A belt shield behind our grinding wheel is open towards the wheel, and grit would fall in. Design the flat piece that closes it.

The shield is a strip of 1 mm steel. It runs round the spindle's axis at an outside radius of 25.5 mm, over 167 degrees, and goes on in two straight legs of 48 mm, tangent to the curve. Its edge lies 16 mm from the guard's back plate. The wheel's flat back comes as near as 19 mm to that plate.

Two turning parts slide through the middle by 3 mm each way, at 5,180 rpm: the belt pulley, 43 mm across, and the wheel hub's flange, 42 mm. The guard's round wall stands at a radius of 56 mm. The piece carries no load beyond its own weight, and stays with the shield for good. Quantity: 1,000 a year.

Between the shield's edge and the wheel's back there are 3 mm. A plate of 1 mm takes one of them and leaves 2 mm of air in front of the wheel. It is laser cut from DC01, the kind of soft steel that welds readily to the thin strip.

Its outline is flush with the outside of the strip. It lies on the strip's edge, and the two form a closed corner, along which the weld is stitched from outside, away from the belt.

The hole is 45 mm across. That leaves 1 mm round the pulley and 1.5 mm round the hub's flange, so both can slide through while they turn, and little grit gets past. Round the curve a ring only 3 mm wide remains, backed by the strip.

Between the legs the plate ends in an arc of 54.4 mm radius through the legs' outer corners. It so reaches almost to the guard's wall without touching it.

The part in build123d (millimetres):

```python
"""Shield plate. Closes the shield toward the wheel, from the hub out to the guard's wall.

The spindle's axis is z. z = 0 is the face toward the wheel, 17 mm from the guard's back plate, and +z runs to that plate.
"""

from math import acos, degrees, hypot
from build123d import *

SPINDLE_Z = 245
GUARD_R = 64
MOTOR_Y = -92
MOTOR_Z = 122
MOTOR_PULLEY_D = 74
SPINDLE_PULLEY_D = 40
BELT_RIM = 1.5
SHIELD_R = 24.5
SHIELD_LEG = 48
SHIELD_T = 1
BELT_WRAP = degrees(acos((MOTOR_PULLEY_D - SPINDLE_PULLEY_D) / 2 / hypot(SPINDLE_Z - MOTOR_Z, MOTOR_Y)))


def belt_way(radius):
    """Round the spindle, and along both runs of the belt to beyond the guard; the lower run lies along -y."""
    with BuildSketch() as way:
        with BuildLine():
            bow = CenterArc((0, 0), radius, 0, 2 * BELT_WRAP)
            Polyline(bow @ 1, bow @ 1 + (bow % 1) * 1.5 * GUARD_R, bow @ 0 - (bow % 0) * 1.5 * GUARD_R, bow @ 0)
        make_face()
    return way.sketch


with BuildPart() as plate:
    with BuildSketch():
        add(belt_way(SHIELD_R + SHIELD_T))
        Circle(hypot(SHIELD_R + SHIELD_T, SHIELD_LEG), mode=Mode.INTERSECT)
        Circle(SPINDLE_PULLEY_D / 2 + BELT_RIM + 1, mode=Mode.SUBTRACT)
    extrude(amount=SHIELD_T)

result = plate.part
```
